- Job: the base of a small racing drone's frame. It joins the front and rear arms and carries the control boards and battery.
- Datum: middle of the board stack, x to the rear.
- Arms lie on the upper face, each pair held by two M3 screws from below, at (-39.5, ±13) and (30.5, ±13). Little play is allowed.
- The rear arms' crosspiece starts at x = 26. A battery lead of two 4 mm wires must pass down just ahead of it.
- Boards: M3 holes on 30.5 x 30.5 mm and M2 holes on 20 x 20 mm, both centred.
- The battery hangs below on a 15 mm strap round the middle, which should stay there.
- Load: a knock under one motor bends the plate lengthwise by up to 8.4 N m at the middle.
- Mass: 12 g at most.
- Wet grass, mud, vibration.
- 500 a year.

Bending at the middle sets the thickness, and mass sets the material. I use 3 mm carbon-epoxy sheet, 550 MPa in bending. Beside the middle window about 14 mm of width remains, so 8,400 / (14.1 x 3² / 6) gives 400 MPa. A 2 mm plate would see about 890 MPa.

The plate is 82 x 38 mm, enough to carry the arm roots past their screws. Three windows, each a cluster of overlapping hexagons, take out weight between the holes. The rear one ends at x = 26, flush with the arms' crosspiece, and passes the battery lead.

The long sides draw in by about 2 mm each to a waist, where the strap settles. The arm screw holes are 3.1 mm to limit play, with a 0.3 mm chamfer underneath where the screws enter.

The plate is drilled and routed from flat sheet, which needs no mould at 500 a year. The window corners have 1.5 mm radii, so a 2 mm cutter can follow them.

CAD program (build123d, mm):

```python
"""Bottom plate."""

from build123d import *

M3_HOLE, M2_HOLE = 3.2, 2.2  # ISO 273, fine
ARM_SCREW_HOLE = 3.1  # close, so that the arms have little play
LEAD_IN = 0.3  # chamfer at the mouths that the frame's screws enter
FRONT_POST_X, REAR_POST_X, POST_Y = -39.5, 30.5, 13
POSTS = [(x, side * POST_Y) for x in (FRONT_POST_X, REAR_POST_X) for side in (1, -1)]
BRIDGE_W = 8  # on the centre line
REAR_PAIR = dict(motor=(46.5, 79), pad_angle=8.5, bridge_x=-0.5, heel=(-9, 17, 5))
BOTTOM_T, BOTTOM_HALF_W = 3, 19
FLANK_X, FLANK_R, BOTTOM_WAIST_Y, BOTTOM_WAIST_R = 15, 20, 15.5, 50
END_MIDDLE, END_R, END_CORNER, END_CORNER_R = 3, 50, 7, 4  # the ends, beyond the posts and under the arms
STACKS = ((30.5, M3_HOLE), (20, M2_HOLE))  # flight controller patterns 30.5 x 30.5 M3 and 20 x 20 M2
WINDOW_AF, WINDOW_COLUMN, WINDOW_ROW, WINDOW_R = 9.2, 4.1, 2.6, 1.5
WINDOWS = [
    (-23, -1, [(0, 0), (1, 1), (2, 0), (2, 2)]),
    (-7.3, 1, [(0, 0), (1, 1), (2, 0), (2, 2), (3, 1)]),
    (19.8, 1, [(0, 0), (1, 1)]),
]
WINDOW_END_X = REAR_POST_X + REAR_PAIR["bridge_x"] - BRIDGE_W / 2  # the rear window stops at the arms' bridge


def rounded(corners):
    """The face inside corners (x, y, radius)."""
    with BuildSketch(mode=Mode.PRIVATE) as sketch:
        with BuildLine():
            FilletPolyline([c[:2] for c in corners], radius=[c[2] for c in corners], close=True)
        make_face()
    face = sketch.face()
    return face if face.normal_at().Z > 0 else -face


def both_sides(points):
    """The points, then their mirror images across the centre line in reverse order."""
    return [*points, *[(x, -y, *rest) for x, y, *rest in reversed(points) if y]]


def honeycomb(centres, across_flats, radius, end_x=None):
    """Hexagons about the centres and their mirror images, merged, cut off at end_x, and rounded at every corner."""
    with BuildSketch(mode=Mode.PRIVATE) as sketch:
        with Locations(both_sides(centres)):
            RegularPolygon(across_flats / 2, 6, major_radius=False)
        if end_x is not None:
            split(bisect_by=Plane.YZ.offset(end_x), keep=Keep.BOTTOM)
        fillet(sketch.vertices(), radius)
    return sketch.sketch


def hole_rims(part, d):
    return part.edges().filter_by(GeomType.CIRCLE).filter_by(lambda e: e.is_closed and abs(e.radius - d / 2) < 0.001)


def bottom_outline():
    return rounded(both_sides([
        (FRONT_POST_X - END_MIDDLE, 0, END_R), (FRONT_POST_X - END_CORNER, BOTTOM_HALF_W, END_CORNER_R),
        (-FLANK_X, BOTTOM_HALF_W, FLANK_R), (0, BOTTOM_WAIST_Y, BOTTOM_WAIST_R), (FLANK_X, BOTTOM_HALF_W, FLANK_R),
        (REAR_POST_X + END_CORNER, BOTTOM_HALF_W, END_CORNER_R), (REAR_POST_X + END_MIDDLE, 0, END_R),
    ]))


def window_centres():
    return [(x + way * column * WINDOW_COLUMN, row * WINDOW_ROW) for x, way, cells in WINDOWS for column, row in cells]


def bottom_windows():
    return honeycomb(window_centres(), WINDOW_AF, WINDOW_R, WINDOW_END_X)


with BuildPart() as part:
    extrude(bottom_outline(), BOTTOM_T)
    extrude(bottom_windows(), BOTTOM_T, mode=Mode.SUBTRACT)
    for pitch, d in STACKS:
        with GridLocations(pitch, pitch, 2, 2):
            Hole(d / 2)
    with Locations(POSTS):
        Hole(ARM_SCREW_HOLE / 2)
    chamfer(hole_rims(part, ARM_SCREW_HOLE).group_by(Axis.Z)[0], LEAD_IN)

result = part.part
```
